A wheel sensor's circuit board is screwed down onto a robot's bare aluminium floor. This part keeps its copper off the metal.

1. The board is 28 × 17 mm and 1 mm thick, with 1 mm corners. It works at 5 V.
2. Two M3 screws go through the board and this part into the floor. From the board's middle they lie at ±10 mm along its length and 2.5 mm toward one long edge.
3. A slotted disc turns in a fork on the board. The disc's edge runs 3.5 mm above the floor, and the bottom of the fork's gap is 1.2 mm above the board's top face. At least 0.5 mm must remain between them.
4. The screws must stay tight.
5. Four are needed a year, in dry use.

The disc decides the thickness. From floor to disc there are 3.5 mm; board, fork and running gap take 1 + 1.2 + 0.5 mm, which leaves 0.8 mm at most. I use 0.5 mm PET film, so the disc runs 0.8 mm clear.

PET insulates far beyond 5 V. It is also hard enough that the screws do not squeeze it out and work loose, as they would with foam or rubber.

The outline repeats the board's, 28 × 17 mm with 1 mm corners, so no copper overhangs bare metal and the pad's edges show whether it lies straight. The two 3.2 mm holes are off the middle line, so the pad must be laid the same way round as the board. It is laser-cut from sheet, with no second operation.

The part in FreeCAD (millimetres):

```python
"""Encoder pad."""

import FreeCAD as App
import Part
from FreeCAD import Vector

ENCODER_L = 28
ENCODER_W = 17
ENCODER_PITCH = 20
PAD_T = 0.5
FORK_V = -2.5
ENCODER_HOLES = [(k * ENCODER_PITCH / 2, FORK_V) for k in (-1, 1)]
BOARD_HOLE = 3.2
length = ENCODER_L
width = ENCODER_W
thickness = PAD_T
holes = ENCODER_HOLES

part = Part.makeBox(length, width, thickness, Vector(-length / 2, -width / 2, 0))
corners = [e for e in part.Edges if abs(e.Length - thickness) < 1e-6]
part = part.makeFillet(1, corners)

for x, y in holes:
    part = part.cut(Part.makeCylinder(BOARD_HOLE / 2, thickness + 2, Vector(x, y, -1)))

result = part
Part.show(result)
```
